We need the clicking half of a hand-turned prosthetic wrist. The part turns with the hand's coupling and gives a stop every 15 degrees. Six 4 mm steel balls in the fixed ring, evenly spaced on a 21.5 mm radius about the wrist's axis, press on it with 39 N each, along the axis.

It lies in a Ø48 recess, in a gap of 1.3 mm between the ring's face and a bronze washer. The coupling plugs in through its middle: six flats, 35.1 across, with the corners rounded to Ø38.2. The coupling must slide in and out by hand, but turn the part with little play.

It should hold 4.2 N m and still give way to the wearer's other hand. The balls are greased. Quantity: 300 a year.

Balls that snap over the same edges for years need hard steel. O1 sheet is cut by laser, hardened to 58 HRC and ground on both faces and on the six flats. The plate is 1.2 mm thick, which leaves 0.1 in its gap, and Ø47.8 outside.

The stops are 24 plain through holes, which the laser cuts with the outline. At 2.4 mm each lets a 4 mm ball sink 0.4 mm and gives a slope of 0.6 / 0.8 = 0.75. Six balls then hold 6 x 39 x 0.75 x 21.5 = 3.8 N m. Friction has to supply the rest up to the 4.2 N m, so the torque is to be tested with grease.

The hexagon is 35.14 across flats, a running fit of 0.04. Its corners follow a Ø38.4 circle and stay clear of the coupling, so only the flats drive.

CAD program (CadQuery, mm):

```python
"""Detent plate."""

import math

import cadquery as cq

RUN = 0.04
RECESS_D = 48
DETENT_R = 21.5
DETENTS = 24
DIMPLE_D = 2.4
DETENT_PLATE_T = 1.2
COLLAR_D, COLLAR_FLATS, COLLAR_PLAY = 38.2, 35.1, 0.2  # the flats have a running fit, the rounds this play


def plan(z):
    return cq.Workplane("XY", origin=(0, 0, z))


stock = 0.0

height = DETENT_PLATE_T + 2 * stock
flats = COLLAR_FLATS + RUN - 2 * stock

collar = (
    plan(-stock)
    .circle((COLLAR_D + COLLAR_PLAY) / 2)
    .extrude(height)
    .intersect(plan(-stock).polygon(6, flats / math.cos(math.pi / 6)).extrude(height))
)

plate = (
    plan(-stock)
    .circle((RECESS_D - COLLAR_PLAY) / 2)
    .polarArray(DETENT_R, 0, 360, DETENTS)
    .circle(DIMPLE_D / 2)
    .extrude(height)
    .cut(collar)
)

result = plate
```
